The hub passes the torque of a strain wave gear to the next link of a robot arm: 156 N·m steady, 333 N·m at peak, with 140 N·m of tilting. Heights are along the axis, output up.

- Gear cup: face at 37.8 mm, bore 26 mm, eight M5 × 16 screws on a 40 mm circle through its 6.8 mm bottom. On the same circle, midway between two screws, a 5.2 mm hole takes the lower end of the link's dowel, which is 32 mm long and reaches from 32 to 64 mm.
- Link: face at 58 mm, recess 26 mm in diameter and 2.8 mm deep, seven M5 × 16 screws and a 5 mm dowel on a 40 mm circle, through 10 mm, of which 5 mm is under the heads.
- A friction shim, 0.15 mm thick, lies on each face.
- Crossed roller bearing 50 × 80 × 13, from 40 to 53 mm. A nut, 4.5 mm high with a thread of 50 × 0.75, clamps its inner ring from above.
- A steel tube, 15 mm outside and 13 mm inside, comes from below, ends at 53 mm and must turn with the hub. Wires run through it.

Make 300 a year.

Fifteen short M5 threads and a bearing seat share a small piece, so I choose 42CrMo4, turned from bar. Bearing seat, nut thread and link pilot are made in one chucking, which keeps them true to each other.

The hub passes right through the bearing, so the link sits on the hub's face alone and never touches the ring. A 60 mm collar, from 37.95 to 40 mm, is the bearing's stop. The seat is 50.01 mm for a light press, and a groove between seat and thread gives the tool its run-out.

Both screw patterns use the 40 mm circle. The faces are 19.9 mm apart, less than the two thread depths of 12.5 and 10.7 mm together, so the patterns are turned 22.5° to each other. That leaves 2.8 mm between neighbouring threads. The dowel's hole goes right through, because the dowel stands in both link and cup.

The tube is pressed into a 14.98 mm bore up to a step at 53 mm, where the bore narrows to 13 mm for the wires.

The model, in build123d:

```python
"""Output hub 32."""

import math
from dataclasses import dataclass, replace
from functools import cache
from build123d import *

FIT = 0.02
CENTRING = 0.005  # a side, off the pilots that centre a strain wave mesh
PRESS = 0.01  # on the diameter, under a bearing ring or round a dowel
LEAD = 0.4  # lead-in chamfer
PITCH = {1.6: 0.35, 2.5: 0.45, 3: 0.5, 4: 0.7, 5: 0.8, 6: 1, 10: 1.5}
REGISTER = 2
BALL_W = 4
RECESS_H = 5
PILOT_H = 2.5
NUT_RELIEF = (1.5, 0.6)
NIP, SHIM_T = 0.2, 0.15  # the output bearing stands out of its housing by NIP; friction shims on both faces of the hub
BRAKE_L = 11.5
PILLAR_H = 12
READER_T = 1.2
SPACER_H = 3
BOARD_T = 1.6


@dataclass(frozen=True)
class Motor:
    """A frameless motor with the shaft, brake and encoder that go with it."""

    frame: int  # motors of one frame share shaft, bearings, brake and encoder
    od: float
    stack: float
    ends: float  # end windings
    gap_d: float
    bore: float
    rim: float  # bare end face of the stack
    overhang: float  # of the rotor, at each end of the stack
    wall: float  # of the housing, before the end windings
    nose: float  # how far the housing reaches toward the gear, round the input seal
    seal: tuple  # input seal: outside, width
    plate: float  # the brake plate's thickness
    torque: float
    amps: float
    journal: float
    bearing: str
    bearing_od: float
    hollow: float
    tail: float
    flats: float
    tip_screw: float
    tip_screws: int
    case: float
    plate_pcd: float
    tube: float
    way: float  # the tube's bore
    passage: float  # the hole in the next link
    tube_bearing: str
    tube_bearing_od: float
    tube_seal_od: float
    brake_d: float
    brake_bore: float
    brake_pcd: float
    brake_torque: float
    lead_r: float
    grams: tuple  # stator, rotor, brake

    seal_low = property(lambda m: m.nose - m.seal[1])
    front_bearing = property(lambda m: m.seal_low - 1 - BALL_W)
    boss_r = property(lambda m: m.bearing_od / 2 + 2)  # round the seal and that bearing
    winding_r = property(lambda m: m.od / 2 - m.rim + 0.5)
    stack_top = property(lambda m: -m.wall - 0.5 - m.ends)
    stack_low = property(lambda m: m.stack_top - m.stack)
    rotor_top = property(lambda m: m.stack_top + m.overhang)
    rotor_low = property(lambda m: m.stack_low - m.overhang)
    plate_front = property(lambda m: m.stack_low - m.ends - 0.5)
    case_end = property(lambda m: m.plate_front - REGISTER)
    plate_back = property(lambda m: m.plate_front - m.plate)
    rear_bearing = property(lambda m: m.plate_back + 2.5)
    tail_top = property(lambda m: m.plate_back + 0.5)  # inside the plate, so that the brake disc floats
    brake_back = property(lambda m: m.plate_back - BRAKE_L)
    shaft_end = property(lambda m: m.brake_back + 3.5)
    board_front = property(lambda m: m.plate_back - PILLAR_H - READER_T - SPACER_H)
    board_back = property(lambda m: m.board_front - BOARD_T)
    heat_sink = property(lambda m: m.frame > 50)  # at rated current its board loses 5 to 7 W, the small frame's 2


MOTOR_70 = Motor(frame=70, od=70, stack=18, ends=5, gap_d=51, bore=40, rim=2, overhang=2, wall=3, nose=6, seal=(37, 4), plate=4,
                 torque=1.25, amps=8.2, journal=30, bearing="6706", bearing_od=37,
                 hollow=19, tail=26, flats=24, tip_screw=2.5, tip_screws=6, case=85, plate_pcd=77.5,
                 tube=15, way=13, passage=15, tube_bearing="6702", tube_bearing_od=21, tube_seal_od=21,
                 brake_d=56, brake_bore=38, brake_pcd=48, brake_torque=1.3, lead_r=31, grams=(273, 112, 160))
MOTOR_76 = replace(MOTOR_70, od=76, gap_d=54, torque=1.5, amps=9.8, case=90, plate_pcd=83, grams=(330, 150, 160))
MOTOR_50 = Motor(frame=50, od=50, stack=14, ends=4, gap_d=35, bore=26, rim=1.6, overhang=1, wall=4.5, nose=REGISTER, seal=(26, 3), plate=5.5,
                 torque=0.42, amps=4.4, journal=20, bearing="6704", bearing_od=27,
                 hollow=13, tail=18, flats=17, tip_screw=1.6, tip_screws=6, case=71, plate_pcd=62,
                 tube=10, way=8.4, passage=10, tube_bearing="6700", tube_bearing_od=15, tube_seal_od=14,
                 brake_d=40, brake_bore=28, brake_pcd=34, brake_torque=0.32, lead_r=22.5, grams=(113, 49, 70))


@dataclass(frozen=True)
class Gear:
    """A strain wave cup set on a crossed roller bearing."""

    size: int
    ratio: int
    motor: Motor
    rating: tuple  # the set's rated torque; the joint's rated and peak torque and speed
    od: float
    width: float
    pcd: float
    screw: float
    screws: int
    screw_l: float
    case_pcd: float  # of the screws that hold the cartridge together
    register: float
    spigot: tuple  # of the circular spline, toward the cup: diameter, height
    teeth_d: float
    cam_w: float  # width of the wave generator's cam and flexible bearing
    room: float  # the bore that the flexing cup and its grease need
    cup: float  # length to the flexspline's boss face
    boss: float
    boss_t: float
    boss_bore: float
    hub_pcd: float
    hub_screw: float
    hub_screws: int
    hub_screw_l: float
    dowel_l: float
    web: float  # of the link on the hub
    link_pcd: float
    link_screw: float
    link_screw_l: float
    race_z: float
    race_bore: float
    race_od: float
    race_w: float
    roller: float
    seal: tuple  # output seal: bore, outside
    seam_seal: tuple  # bore, outside
    barrel: float
    flange: float
    mount_pcd: float
    mount_screw: float
    mount_screw_l: float
    clamp_pcd: float
    clamp_screw: float
    clamp_screws: int
    grams: tuple  # circular spline, flexspline, wave generator, outer ring, inner ring, shim

    teeth_top = property(lambda g: g.width + g.spigot[1])
    out = property(lambda g: g.race_z + g.race_w)
    rim = property(lambda g: g.out - NIP)
    hub_back = property(lambda g: g.cup + SHIM_T)
    floor = property(lambda g: g.out + RECESS_H)
    top = property(lambda g: g.floor + g.web)
    hub_front = property(lambda g: g.floor - SHIM_T)
    pinned = property(lambda g: g.case_pcd > g.od)  # the screws pass outside the circular spline, which is clamped and doweled
    stepped = property(lambda g: g.barrel < g.od)  # the link's screws pass through the circular spline


GEAR_32 = Gear(size=32, ratio=160, motor=MOTOR_76, rating=(178, 156, 333, 90), od=110, width=14, pcd=100, screw=5, screws=12, screw_l=30, case_pcd=100,
               register=88, spigot=(90, 3), teeth_d=81.3, cam_w=11.8, room=86, seam_seal=(111, 116),
               cup=37.8, boss=52, boss_t=6.8, boss_bore=26, hub_pcd=40, hub_screw=5, hub_screws=8, hub_screw_l=16, dowel_l=32,
               web=10, link_pcd=40, link_screw=5, link_screw_l=16, race_z=40, race_bore=50, race_od=80, race_w=13, roller=4.9, seal=(60, 70), barrel=91,
               flange=110, mount_pcd=100, mount_screw=5, mount_screw_l=35, clamp_pcd=84.5, clamp_screw=2.5, clamp_screws=16, grams=(445, 178, 267, 157, 113, 1.1))
GEAR_17 = Gear(size=17, ratio=100, motor=MOTOR_50, rating=(24, 24, 54, 180), od=60, width=6.5, pcd=54, screw=3, screws=8, screw_l=40, case_pcd=63.5,
               register=48, spigot=(48, 2.5), teeth_d=43.2, cam_w=6.2, room=46, seam_seal=(89, 95),
               cup=27.9, boss=27.2, boss_t=3.6, boss_bore=13, hub_pcd=19, hub_screw=3, hub_screws=6, hub_screw_l=10, dowel_l=16,
               web=7, link_pcd=22, link_screw=4, link_screw_l=12, race_z=30, race_bore=30, race_od=55, race_w=10, roller=3.8, seal=(40, 47), barrel=72,
               flange=85, mount_pcd=79, mount_screw=3, mount_screw_l=12, clamp_pcd=63.5, clamp_screw=3, clamp_screws=8, grams=(75, 30, 45, 72, 48, 0.4))
M8_BODY = 10
M8_SEAT = 5


def polar(r, angle):
    return r * math.cos(math.radians(angle)), r * math.sin(math.radians(angle))


FLIP = Rot(180, 0, 0)


def outline(*corners):
    """A face in xy through (x, y) or (x, y, edge): a chamfer, or a radius if edge is negative."""
    points, bends = [Vector(*c[:2]) for c in corners], []
    for k, corner in enumerate(corners):
        at, edge = points[k], corner[2] if len(corner) > 2 else 0
        back, on = (points[k - 1] - at).normalized(), (points[(k + 1) % len(points)] - at).normalized()
        if edge >= 0:
            bends.append([at + back * edge, at + on * edge] if edge else [at])
            continue
        half = math.acos(back.dot(on)) / 2
        reach = -edge / math.tan(half)
        bends.append([at + back * reach, at + (back + on).normalized() * (edge - edge / math.sin(half)), at + on * reach])
    edges = []
    for bend, following in zip(bends, bends[1:] + bends[:1]):
        if len(bend) > 1:
            edges.append(Edge.make_line(*bend) if len(bend) == 2 else Edge.make_three_point_arc(*bend))
        if (following[0] - bend[-1]).length > 1e-6:
            edges.append(Edge.make_line(bend[-1], following[0]))
    return Face(Wire(edges))


def half_section(*corners):
    """The same through (r, z), to revolve about z."""
    return Plane.XZ * outline(*corners)


def spaced(count, first=0):
    return [first + 360 * k / count for k in range(count)]


def on_circle(pcd, angles, z, up=True):
    return [Pos(*polar(pcd / 2, a), z) * (Pos() if up else FLIP) for a in angles]


@dataclass(eq=False)
class Holes:
    """Like holes. Each place is a mouth, with z pointing out of it."""

    at: list
    d: float
    depth: float
    kind: str = "drill"  # or "tap", "ream"
    blind: bool = False
    counterbore: tuple = ()
    countersink: float = 0

    pitch = property(lambda h: PITCH.get(h.d, 0))
    drill = property(lambda h: round({"drill": h.d, "tap": h.d - h.pitch, "ream": round(h.d, 1) - (0.1 if h.blind else 0.2)}[h.kind], 2))
    run_out = property(lambda h: {"drill": 0, "tap": 2 * h.pitch, "ream": 1}[h.kind])
    finish_depth = property(lambda h: h.depth if h.blind else h.depth + h.run_out + 0.3)
    drill_depth = property(lambda h: h.finish_depth + h.run_out)
    tip_depth = property(lambda h: h.drill_depth + 0.3 * h.drill)

    def section(self):
        r = self.d / 2
        mouth = [(r, 0)]
        if self.counterbore:
            mouth = [(self.counterbore[0] / 2, 0), (self.counterbore[0] / 2, -self.counterbore[1]), (r, -self.counterbore[1])]
        if self.countersink:
            mouth = [(self.countersink / 2, 0), (r, r - self.countersink / 2)]
        floor = [(0, -self.depth)]
        if self.blind:
            floor = [(self.drill / 2, -self.depth), (self.drill / 2, -self.drill_depth)] * (self.kind != "drill") + [(0, -self.tip_depth)]
        return half_section((0, 0.05), (mouth[0][0] + (0.05 if self.countersink else 0), 0.05), *mouth[1:], (r, -self.depth), *floor)


def cut_holes(groups):
    """Takes the holes out of the part that is being built."""
    for holes in groups:
        cutter = Solid.revolve(holes.section(), 360, Axis.Z)
        with Locations(*holes.at):
            add(cutter, mode=Mode.SUBTRACT)


def cup_places(g, z):
    return on_circle(g.hub_pcd, spaced(g.hub_screws, 180 / g.hub_screws), z, up=False)


def hub_places(g, z):
    """The dowel, then the screws, that hold a link on the output."""
    return on_circle(g.link_pcd, spaced(g.hub_screws), z)


def output_hub_holes(g):
    dowel, *threads = hub_places(g, g.hub_front)
    return [Holes(threads, g.link_screw, g.link_screw_l + g.link_screw - g.web + 1.5, "tap", blind=True),
            Holes(cup_places(g, g.hub_back), g.hub_screw, g.hub_screw_l - g.boss_t + 1.5, "tap", blind=True),
            Holes([dowel], g.link_screw - PRESS, g.hub_front - g.hub_back, "ream")]


@cache
def make_output_hub(g):
    """It passes through the output bearing, so the link seats on its face alone. The cable tube is pressed in up to the step."""
    m = g.motor
    tube, spigot, seat, neck = m.tube / 2 - PRESS, g.boss_bore / 2 - FIT, (g.race_bore + PRESS) / 2, g.race_bore / 2
    relief_top, relief_low, root = g.out - 0.5, g.out - 0.5 - NUT_RELIEF[0], neck - NUT_RELIEF[1]
    cup_pilot, top = g.boss_bore / 2 - CENTRING, g.floor + PILOT_H
    mouth = [(m.way / 2, top, 0.3)]
    if g is GEAR_17:  # with a seat, which takes the tool's cable socket at the arm's last joint
        mouth = [(M8_BODY / 2 - PRESS, top, 0.3), (M8_BODY / 2 - PRESS, top - M8_SEAT - 0.3), (m.way / 2, top - M8_SEAT - 0.3, 0.3)]
    with BuildPart() as hub:
        revolve(half_section((tube, g.cup - PILOT_H, 0.3), (cup_pilot, g.cup - PILOT_H, 0.3), (cup_pilot, g.hub_back), (g.seal[0] / 2, g.hub_back, LEAD),
                             (g.seal[0] / 2, g.race_z, 0.2), (seat, g.race_z), (seat, relief_low), (root, relief_low), (root, relief_top), (neck, relief_top),
                             (neck, g.hub_front, 0.5), (spigot, g.hub_front), (spigot, top, 0.3), *mouth, (m.way / 2, g.out), (tube, g.out)), Axis.Z)
        cut_holes(output_hub_holes(g))
    return hub.part


result = make_output_hub(GEAR_32)
```
